Keep fingers and grass away from the turning bell of a small drone's rear motor: that is this part's job.

Datum: the motor's axis, with z = 0 at the pod's seam.
- It stands on the motor seat, a disc 21.4 mm across at z = 0, whose top face is at z = 1 and 21.0 mm across.
- The foot below is 24 mm across and ends at z = -0.1; the outsides should run on from each other.
- The arm enters on one side, 9 mm wide, with its top at z = 3.8.
- The bell is 19 mm across and turns between z = 4 and 12.4.
- The propeller's hub sweeps a 10 mm radius from z = 12.4 upward.
- Air must still reach the bell.
- The part carries no load beyond handling knocks, and is fitted once.
- Yearly need: 120,000.

With only knocks to bear, a thin ABS moulding glued to the motor seat is enough. It is a plain ring, 24 mm across at the foot to match the part below, and 11.4 mm high. The wall is 1.2 mm at the foot and about 0.9 mm at the top, since both faces are drafted.

The 21.6 mm bore centres on the 21.4 mm seat. Four ribs inside reach 10.1 mm from the axis, so they clear the bell by 0.6 mm. Three stand on the seat's top face and set the height. The fourth stops short above the arm, where a notch 9.2 mm wide and 4.0 mm high, up to z = 4.1, lets the arm in.

The wall and its ribs, 3.6 mm wide, rise to z = 11.5 all round and stay 0.9 mm below the hub. The bell keeps its full 19 mm only up to z = 10.4; what stands above the wall is its middle, less than 15 mm across, under the hub. A lower wall with four tabs on it would let in more air, but wouldn't guard the top of the bell. The gaps would be about 12 mm wide, and a straight stalk laid across two tabs would come to 9.3 mm from the axis, where the bell reaches 9.5 mm. Air comes in from above, through the open 1.4 mm gap round the bell. Everything draws straight up, so the mould needs no slides.

The model, in build123d:

```python
"""Rear pod ring."""

import math
from collections import namedtuple
from build123d import *

DRAFT, TAPER = 0.6, 1  # degrees, on walls and on round posts
PLAY = 0.1  # on each side of a running fit
Arm = namedtuple("Arm", "hinge angle fold length pod_z pod_depth rows cover_stops")
REAR_NECK = [(12.4, 39.5, 47.2, 4.5), (13.7, 39.2, 47, 4.5), (14.7, 38.4, 46.8, 4.5), (15.4, 37, 46.6, 4.5), (16.6, 32.3, 46.3, 4.5)]  # rows near the arm's hinge: distance from it, underside, top, half width
REAR = Arm((33, 45), 40, -127, 117.5, 20, 11, [(0, 39.5, 47.3, 4.5), *REAR_NECK, (22, 31.2, 44.8, 4.5), (36, 28.3, 43.6, 4.5), (111, 13, 24.6, 4.5)], (42, 92))
ARM_HALF = 4.5
LEAN = 10  # the motors lean outward along their arms
POD_R, POD_BORE_R, SEAT_T = 12, 10.8, 2  # in a pod, z = 0 is the seam and +x points outward
RING_H, RIB_W, RIB_R = 11.5, 3.6, (10.1, 11.4)  # the wall ends above the bell's edge and below the hub
PLANES = {"z": (Plane.XY, 1), "x": (Plane.YZ, 1), "y": (Plane.XZ, -1)}
SUB = Mode.SUBTRACT


def tan(degrees):
    return math.tan(math.radians(degrees))


def rect(u0, u1, v0, v1, r=0):
    return [(u0, v0, r), (u1, v0, r), (u1, v1, r), (u0, v1, r)]


def level(at, axis="z"):
    plane, way = PLANES[axis]
    return plane.offset(way * at)


def outline(corners, at=0, axis="z", inset=0, least=0.2):
    """A face through the corners, square to the axis, with every side moved in by inset."""
    points = [Vector(*p[:2]) for p in corners]
    sense = math.copysign(1, sum(a.cross(b).Z for a, b in zip(points, points[1:] + points[:1])))
    ends = []
    for k, corner in enumerate(corners):
        come, go = (points[k] - points[k - 1]).normalized(), (points[(k + 1) % len(points)] - points[k]).normalized()
        middle = (come + go).normalized()
        inward, turn = Vector(-middle.Y, middle.X) * sense, come.cross(go).Z * sense
        cosine = middle.dot(come)
        tip = points[k] + inward * (inset / cosine)
        r = max(corner[2] - math.copysign(1, turn) * inset, least) if len(corner) > 2 and corner[2] else 0
        reach = r * math.sqrt(1 - cosine ** 2) / cosine
        ends.append((tip - come * reach, tip + inward * math.copysign(r / cosine - r, turn), tip + go * reach))
    edges = []
    for before, (start, middle, end) in zip(ends[-1:] + ends[:-1], ends):
        edges.append(Edge.make_line(before[2], start))
        if (end - start).length > 1e-6:
            edges.append(Edge.make_three_point_arc(start, middle, end))
    return level(at, axis) * Face(Wire(edges))


def pad(corners, start, end, axis="z", inset=0, draft=DRAFT, true_at=None, mode=Mode.ADD):
    """Extrudes an outline from start to end, narrowing by the draft; it has its drawn size at true_at."""
    way = math.copysign(1, end - start)
    inset += 0 if true_at is None else (start - true_at) * way * tan(draft)
    plane = level(start, axis)
    along = plane.z_dir * PLANES[axis][1] * way
    solid = Solid.extrude(outline(corners, start, axis, inset, 0.2 + abs((end - start) * tan(draft))), along * abs(end - start))
    if draft:
        sides = [face for face in solid.faces() if abs(face.normal_at().dot(along)) < 0.5]
        solid = solid.draft(sides, Plane(plane.origin, z_dir=along), draft)
    add(solid, mode=mode)


def peg(spots, d, start, end, axis="z", draft=TAPER, mode=Mode.ADD):
    """Round posts from start to end, d across at the start."""
    length, plane = abs(end - start), level(start, axis)
    along = plane.z_dir * PLANES[axis][1] * math.copysign(1, end - start)
    feet = [Plane(plane.from_local_coords(spot), z_dir=along) for spot in spots]
    add([Solid.make_cone(d / 2, d / 2 - length * tan(draft), length, foot) if draft else Solid.make_cylinder(d / 2, length, foot) for foot in feet], mode=mode)


def hole(spots, d, start, end, axis="z", draft=0):
    peg(spots, d, start, end, axis, draft, SUB)


def on_rows(arm, r, column):
    a, b = next((a, b) for a, b in zip(arm.rows, arm.rows[1:]) if r <= b[0] or b is arm.rows[-1])
    return a[column] + (b[column] - a[column]) * (r - a[0]) / (b[0] - a[0])


def pod_place(arm):
    return Location((arm.length, 0, arm.pod_z), (0, LEAN, 0))


def beam_in_pod(arm, column):
    """How high the arm's underside (1) or top (2) lies where it enters the pod."""
    r = arm.length - POD_R + (column == 1) * -1.5
    return (pod_place(arm).inverse() * Pos(r, 0, on_rows(arm, r, column))).position.Z


arm = REAR

with BuildPart() as ring:
    peg([(0, 0)], 2 * POD_R, 0.1, RING_H)
    hole([(0, 0)], 2 * POD_BORE_R, 0, RING_H + 1, draft=-DRAFT)
    for k in range(4):  # ribs inside the wall: three stand on the motor seat, the fourth (k = 2) ends above the arm
        notch = beam_in_pod(arm, 2) + 0.3 if k == 2 and arm is REAR else SEAT_T / 2
        corners = [Vector(*p[:2]).rotate(Axis.Z, 90 * k) for p in rect(*RIB_R, -RIB_W / 2, RIB_W / 2)]
        pad([(p.X, p.Y) for p in corners], notch, RING_H, true_at=RING_H - 5)
    if arm is REAR:
        pad(rect(-14, -8, -ARM_HALF - PLAY, ARM_HALF + PLAY), 0, beam_in_pod(arm, 2) + 0.3, mode=SUB)

result = ring.part
```
